- One side of a drone's spray boom: it holds a nozzle far out and shelters the nozzle's hose.
- x is measured outward from the aircraft's middle.
- Inner end: an 18.1 mm socket from x = 65 to 83.
- A split clamp, bored 18 mm, grips it from x = 218 to 274.
- Outer end: the nozzle's elbow has an 18.1 mm socket from x = 643 to 661. Two M2.5 screws enter it from front and back at x = 652, and their points reach to 8 mm from the axis.
- An 8 mm hose runs inside, and at the outer end a fitting 13 mm across.
- The elbow and nozzle weigh about 85 g at x = 674. Allow for a 50 N snag there.
- Spray outside, no liquid inside. 100 a year.

All three holders are made for an 18 mm round, so length and diameter are given: a straight tube of 596 mm, sawn from 6061-T6 stock and anodised against the spray. What is left to choose is the wall.

The snag decides it. From the clamp to the nozzle is 400 mm, so 50 N makes 20 N m. A 0.8 mm wall has a section modulus of 178 mm³, which gives 112 MPa, under half of the alloy's yield. The nozzle bends away by about 10 mm and springs back. Its own weight bends the tube by only a fraction of a millimetre.

The thin wall leaves a 16.4 mm bore, enough for the 13 mm fitting to slide in with its hose. One 2.9 mm hole through both walls, 9 mm from the end, takes the points of the elbow's screws, so the elbow can neither turn nor slip off.

The model, in build123d:

```python
"""Boom half, drawn along z, which stands for the brief's x: z = 0 is the aircraft's middle. A hose runs inside it; the points of the elbow's two screws stand in its holes"""

from build123d import *

THIN_WALL = 0.8  # of arms, legs, braces, boom and canister
CLEAR_M25 = 2.9
BOOM_D = 18
BOOM_WALL = THIN_WALL
NOZZLE_X = 674
YOKE_OUT = 83
BOOM_SEAT = 18  # depth of the boom in yoke and elbow
ELBOW_IN = 31
ELBOW_SCREW_X = -22
UP = (Align.CENTER, Align.CENTER, Align.MIN)


def facing(point, way):
    """A place whose z axis points that way."""
    return Location(Plane(point, z_dir=way))


def bore(point, way, d, depth):
    """A flat-bottomed hole from a point along a direction."""
    with Locations(facing(point, way)):
        Cylinder(d / 2, depth, align=UP, mode=Mode.SUBTRACT)


def boss(point, way, d, length):
    with Locations(facing(point, way)):
        Cylinder(d / 2, length, align=UP)


BOOM_START, BOOM_END = YOKE_OUT - BOOM_SEAT, NOZZLE_X - ELBOW_IN + BOOM_SEAT
d = BOOM_D
wall = BOOM_WALL
start = BOOM_START
end = BOOM_END
holes = [(NOZZLE_X + ELBOW_SCREW_X, CLEAR_M25)]

with BuildPart() as part:
    boss((0, 0, start), (0, 0, 1), d, end - start)
    bore((0, 0, start), (0, 0, 1), d - 2 * wall, end - start)
    for z, hole in holes:
        bore((0, -d, z), (0, 1, 0), hole, 2 * d)

result = part.part
```
